Plate behind a car charger's socket: it traps seven contacts and takes the plug's leverage to the housing. Datum: socket axis at the housing towers' tops, z toward the plug; axes turned 12° anticlockwise from upright; mm.

- Towers, 3.5 screws: (−5.8, 40.1), (21.6, 34.3), (25.6, −38.2), (−38.9, −24.4).
- Socket: back at z 4, 3.5 screws (±25, ±21).
- Contacts, collar backs at z 5.6: collars 10, crimps 5.6 at (0, 0), (±16, 0), (±8, −13.9); collars 5.9, crimps 3 at (±8, 11.2).
- Lock actuator: 38 × 24, centre (−49, 4.5), base z 4; ears z 12, 2.9 screws (−61, 20.5), (−61, −11.5).
- Thermistors: 3 across, through (±16, −9.2).
- A tall relay's corner lies about 4.3 from screw (−25, 21), at 150° from x.

Load: 150 N down at z 136.6; 100 N plugging. 400 V, −30 to +50 °C. 40,000 a year.

Apart from what the lid takes, everything the plug does to the socket passes through this plate. The towers' upper and lower pairs are 70 mm apart in height, so 150 N at 136.6 mm gives 150 × 136.6 / 70 = 293 N, about 146 N for each upper screw. That calls for a stiff material: flame-retardant, glass-filled polyamide, moulded.

The plate fills the 4 mm between towers and socket. Ribs, 5 mm high and 2 mm thick, run between the towers of each pair and stiffen the top and bottom.

Behind each contact a spigot rises 1.6 mm to z 5.6 and backs the collar, so plugging in can't push the contact out. The spigot also lengthens the creepage path between live parts. The crimps pass through it with 0.5 mm to spare at its face.

An arm to the left carries the actuator, with two 8 mm high bosses under its ears. The upper left corner is cut 3.3 mm from the screw's centre, level with the screw's head. That clears the relay by about 1 mm, so the relay's true size needs confirming.

The part in CadQuery (millimetres):

```python
"""Retainer. Traps the sleeves, carries the lock, and stands on the housing's towers.

The origin is on the socket's axis, 72.4 behind the towers' tops: the brief's z 0 is z 72.4 here.
"""

import cadquery as cq

T = 2.5
STOUT = 4
DRAFT, RIB_DRAFT = 1, 0.5
CLEAR = 3.8
SMALL_PILOT = 2.3
SMALL_DEPTH = 8.6
BOSS_D = 6.2
SOCKET_AT = (42, -6)
TILT = 12
FACE = cq.Location((*SOCKET_AT, 0), (0, 0, 1), TILT)
RIM_Z = 116
WELL_DEPTH = 35.5
POWER = {"L1": (16, 0), "L2": (8, -13.9), "L3": (-8, -13.9), "N": (-16, 0), "PE": (0, 0)}
PILOTS = {"CP": (8, 11.2), "PP": (-8, 11.2)}
POWER_SLEEVE = dict(collar=10, barrel=5.6)
PILOT_SLEEVE = dict(collar=5.9, barrel=3)
CONTACTS = [(list(POWER.values()), POWER_SLEEVE), (list(PILOTS.values()), PILOT_SLEEVE)]
PROBES = [(16, -9.2), (-16, -9.2)]
SOCKET_BACK = RIM_Z - WELL_DEPTH - T
RETAINER_Z = SOCKET_BACK - 1.6
SOCKET_SCREWS = [(x, y) for x in (-25, 25) for y in (-21, 21)]  # the retainer is screwed on from behind, the lid from the front
RELAY_CUT, RELAY_CUT_ANGLE = 3.3, 150  # the retainer's upper left corner ends at its screw's head
SOCKET_TOWERS = [(28, 32), (56, 32), (75, -38), (9, -38)]
LOCK_SIZE = (38, 24)
LOCK_FACE = 30
LOCK_AT = (-LOCK_FACE - LOCK_SIZE[0] / 2, 4.5)
LOCK_SCREWS, LOCK_EAR_Z = [(-61, LOCK_AT[1] + side * 16) for side in (-1, 1)], RETAINER_Z + 8


def level(z, x=0, y=0):
    return cq.Workplane("XY", origin=(x, y, z))


def plate(w, h, r, x=0, y=0):
    """A rounded, drafted piece of the plate: true to size at the bottom."""
    return (
        level(RETAINER_Z - STOUT, x, y)
        .sketch().rect(w, h).vertices().fillet(r).finalize()
        .extrude(STOUT, taper=DRAFT)
    )


feet = [(FACE.inverse * cq.Location((x, y, 0))).toTuple()[0][:2] for x, y in SOCKET_TOWERS]

relay = (  # passes the neutral relay
    level(RETAINER_Z - STOUT, *SOCKET_SCREWS[1])
    .transformed(rotate=(0, 0, RELAY_CUT_ANGLE))
    .center(RELAY_CUT + 2, 0)
    .rect(4, 12)
    .extrude(STOUT, taper=-DRAFT)
)
socket_plate = plate(*(2 * v + 11 for v in SOCKET_SCREWS[-1]), 5).cut(relay)
lock_plate = plate(1.5 * LOCK_SIZE[0], LOCK_SIZE[1], 2, LOCK_AT[0] + LOCK_SIZE[0] / 4, LOCK_AT[1])
lock_ears = plate(9, 41, 4, LOCK_SCREWS[0][0], LOCK_AT[1])

retainer = (
    level(RETAINER_Z - STOUT)
    .polyline(feet[::-1]).close()
    .offset2D(6)
    .extrude(STOUT, taper=DRAFT)
    .union(socket_plate)
    .union(lock_plate)
    .union(lock_ears)
)

# ribs along top and bottom
for x, y in SOCKET_TOWERS[1:3]:
    rib = (
        cq.Workplane(cq.Plane(FACE.inverse))
        .workplane(offset=RETAINER_Z)
        .center(SOCKET_AT[0], y)
        .rect(2 * (x - SOCKET_AT[0]) - 10, 2)
        .extrude(5, taper=DRAFT)
    )
    retainer = retainer.union(rib)

# bosses for 2.9 screws
retainer = (
    retainer.copyWorkplane(level(LOCK_EAR_Z))
    .pushPoints(LOCK_SCREWS).circle(BOSS_D / 2)
    .extrude(RETAINER_Z - LOCK_EAR_Z, taper=-RIB_DRAFT)
    .copyWorkplane(level(LOCK_EAR_Z))
    .pushPoints(LOCK_SCREWS).circle(SMALL_PILOT / 2)
    .cutBlind(-SMALL_DEPTH, taper=RIB_DRAFT)
)

for places, sleeve in CONTACTS:  # spigots back the collars and lengthen the creepage
    retainer = (
        retainer.copyWorkplane(level(RETAINER_Z))
        .pushPoints(places).circle(sleeve["collar"] / 2)
        .extrude(SOCKET_BACK - RETAINER_Z, taper=DRAFT)
        .copyWorkplane(level(SOCKET_BACK))
        .pushPoints(places).circle((sleeve["barrel"] + 0.5) / 2)
        .cutBlind(RETAINER_Z - STOUT - SOCKET_BACK, taper=RIB_DRAFT)
    )

retainer = (
    retainer.copyWorkplane(level(RETAINER_Z))
    .pushPoints([*feet, *SOCKET_SCREWS, *PROBES]).circle(CLEAR / 2)
    .cutBlind(-STOUT)
)

result = retainer
```
